The small gear that spins a toy boar's tail. Distances run along the tail's axis, from the axis of the wheel that drives it.
- Driving wheel: 24 face teeth, module 0.75, 20 degrees, between 8.8 and 10 mm. Their tips lie 2.44 mm to the side of the tail's axis, the floors of their gaps 4.19 mm.
- The tail must turn three times per turn of the wheel.
- Tail's end: 2.3 mm round with a flat 0.8 mm from its centre, reaching from 11.3 in to 7.5 mm. A stub of up to 0.5 mm may stand on its end.
- Room: the wheel's hub reaches out to 4.9 mm; the tail's bearing wall begins at 11.5 mm.
- Up to 494 rpm; 0.7 N mm if the tail is held while the motor pulls, and up to 60 N mm if a child pushes its tip sideways.
- 100,000 a year, dry, no lubrication.

Three turns to one from 24 teeth gives 8 teeth. A profile shift of 0.15 puts their tips at 3.82 mm radius, which leaves 0.37 mm to the floors of the wheel's gaps.

At 0.7 N mm the tooth force is only 0.7 / 3 = 0.23 N, so moulded ABS is enough to run. A child's 60 N mm would mean 20 N; against a blocked drive the teeth may strip. The teeth run from 7.8 to 10.7 mm and overlap the wheel's teeth at both ends, which allows for end play.

The bore is a D: its flat takes the torque, and three small ribs crush on the round side to hold the pinion on. The wall between bore and tooth roots is 1 mm. The bore ends at 6.9 mm, 0.6 mm beyond the tail, so the stub on the tail's end never keeps the pinion from seating. The closed nose ends at 6 mm, 1.1 mm clear of the wheel's hub, and takes the gate.

CAD program (FreeCAD, mm):

```python
"""Tail pinion."""

from math import acos, cos, degrees, pi, radians, sin, tan
import FreeCAD as App
import Part
from FreeCAD import Vector


def polar(radius, angle):
    return (radius * cos(radians(angle)), radius * sin(radians(angle)))


DRAFT = tan(radians(1))
PRESS = 0.02  # on the diameter of a plain press fit
PEG_PLAY, PEG_LAND = 0.04, 0.6  # the wall of a ribbed socket only guides its peg; in a round one a short land, PRESS tight, centres the peg's end
CRUSH, CRUSH_RIB_D, CRUSH_GRIP = 0.15, 0.4, 2.1  # three ribs in a socket are this tight on the diameter, and flatten under a thumb's 30 N
LEAD_IN = 0.3
BLEND = 0.3  # how far a rib or boss roots in its wall
FINE, COARSE = 0.4, 0.75
PRESSURE_ANGLE = radians(20)
BACKLASH, PINION_ADDENDUM = 0.16, 0.94  # in modules
WHEEL_ADDENDUM, DEDENDUM = {FINE: 1.2, COARSE: 1.05}, {FINE: 1.45, COARSE: 1.25}  # the fine teeth are long, and stay in mesh with all play taken up
TAIL_PINION = (COARSE, 8, 0.15)
HUB_D = 4.2
TAIL_CROWN_RADII = (8.8, 10)  # further in, the pinion would undercut the teeth
TAIL_STEP = 11.3
TAIL_END = 7.5
TAIL_SOCKET_FLOOR = TAIL_END - 0.6  # it leaves room for the stub of the gate on the shank's end
TAIL_SEAT_D = 2.3
TAIL_FLAT = 0.8
TAIL_PINION_TEETH, TAIL_PINION_NOSE = (7.8, 10.7), 6


def brick(x0, x1, y0, y1, z0, z1):
    return Part.makeBox(x1 - x0, y1 - y0, z1 - z0, Vector(x0, y0, z0))


def turned(at, *steps):
    """A round solid along z through steps (diameter, z)."""
    points = [Vector(0, 0, steps[0][1]), *(Vector(d / 2, 0, z) for d, z in steps), Vector(0, 0, steps[-1][1])]
    profile = Part.Face(Part.makePolygon(points + points[:1]))
    return profile.revolve(Vector(0, 0, 0), Vector(0, 0, 1), 360).translated(Vector(at[0], at[1], 0))


def peg_socket(at, d, mouth, end, floor):
    """The hole for a peg of diameter d that goes in as far as end."""
    way, wide, land = 1 if floor > mouth else -1, d + PEG_PLAY, d - PRESS
    start = end - way * (LEAD_IN + PEG_LAND)
    return turned(at, (wide + 0.4, mouth - way * 0.05), (wide + 0.4, mouth), (wide, mouth + way * 0.2), (wide, start - way * 0.1), (land, start), (land, floor))


def crush_rib(at, mouth, floor, across=CRUSH_RIB_D):
    """A round rib that grows out of a wall just inside the mouth, with a little draft."""
    way = 1 if floor > mouth else -1
    return turned(at, (across / 3, mouth + way * 0.25), (across - 0.03, mouth + way * 0.75), (across + 0.03, floor))


def crush_ribs(d, mouth, floor, start=60, tight=CRUSH):
    """The three ribs in the socket of a peg of diameter d."""
    across = min(CRUSH_RIB_D, d / 2)
    rib = crush_rib(((d - tight + across) / 2, 0), mouth, floor, across)
    return [rib.rotated(Vector(0, 0, 0), Vector(0, 0, 1), start + 120 * k) for k in range(3)]


def involute(angle):
    return tan(angle) - angle


def tooth_half(gear, r):
    """Half the angle that a tooth fills at radius r."""
    module, teeth, shift = gear
    base = module * teeth / 2 * cos(PRESSURE_ANGLE)
    return (pi / 2 + 2 * shift * tan(PRESSURE_ANGLE) - BACKLASH / 2) / teeth + involute(PRESSURE_ANGLE) - involute(acos(min(base / r, 1)))


def tip_radius(gear):
    return gear[0] * (gear[1] / 2 + gear[2] + (PINION_ADDENDUM if gear[2] > 0 else WHEEL_ADDENDUM[gear[0]]))


def toothed(gear, z, grow=0.0):
    """The outline of an involute gear with a tooth on +x."""
    module, teeth, shift = gear
    root, tip = module * (teeth / 2 + shift - DEDENDUM[module]), tip_radius(gear)
    start = max(module * teeth / 2 * cos(PRESSURE_ANGLE), root + 0.15 * module)
    middle = (2 * start + tip) / 3

    def spot(r, side, k):
        return Vector(*polar(r + grow * (r in (root, tip)), 360 * k / teeth + side * degrees(tooth_half(gear, r) + grow / r)), z)

    edges = []
    for k in range(teeth):
        edges += [
            Part.LineSegment(spot(root, -1, k), spot(start, -1, k)).toShape(),
            Part.Arc(spot(start, -1, k), spot(middle, -1, k), spot(tip, -1, k)).toShape(),
            Part.Arc(spot(tip, -1, k), spot(tip, 0, k), spot(tip, 1, k)).toShape(),
            Part.Arc(spot(tip, 1, k), spot(middle, 1, k), spot(start, 1, k)).toShape(),
            Part.LineSegment(spot(start, 1, k), spot(root, 1, k)).toShape(),
            Part.Arc(spot(root, 1, k), spot(root, 0, k + 0.5), spot(root, -1, k + 1)).toShape(),
        ]
    return Part.Wire(edges)


pinion = Part.makeLoft([toothed(TAIL_PINION, z, (TAIL_CROWN_RADII[0] - z) * 0.6 * DRAFT) for z in TAIL_PINION_TEETH], True, True)
pinion = pinion.fuse(turned((0, 0), (HUB_D - 0.6, TAIL_PINION_NOSE), (HUB_D, TAIL_PINION_NOSE + 0.3), (HUB_D, TAIL_PINION_TEETH[0]), (HUB_D - 0.1, TAIL_STEP)))
socket = peg_socket((0, 0), TAIL_SEAT_D, TAIL_STEP, TAIL_END, TAIL_SOCKET_FLOOR)
pinion = pinion.cut(socket.cut(brick(TAIL_FLAT + PEG_PLAY / 2, 2, -2, 2, 0, TAIL_STEP - 0.2)))
pinion = pinion.fuse(crush_ribs(TAIL_SEAT_D, TAIL_END + LEAD_IN + CRUSH_GRIP, TAIL_SOCKET_FLOOR - BLEND))

result = pinion.removeSplitter()
Part.show(result)
```
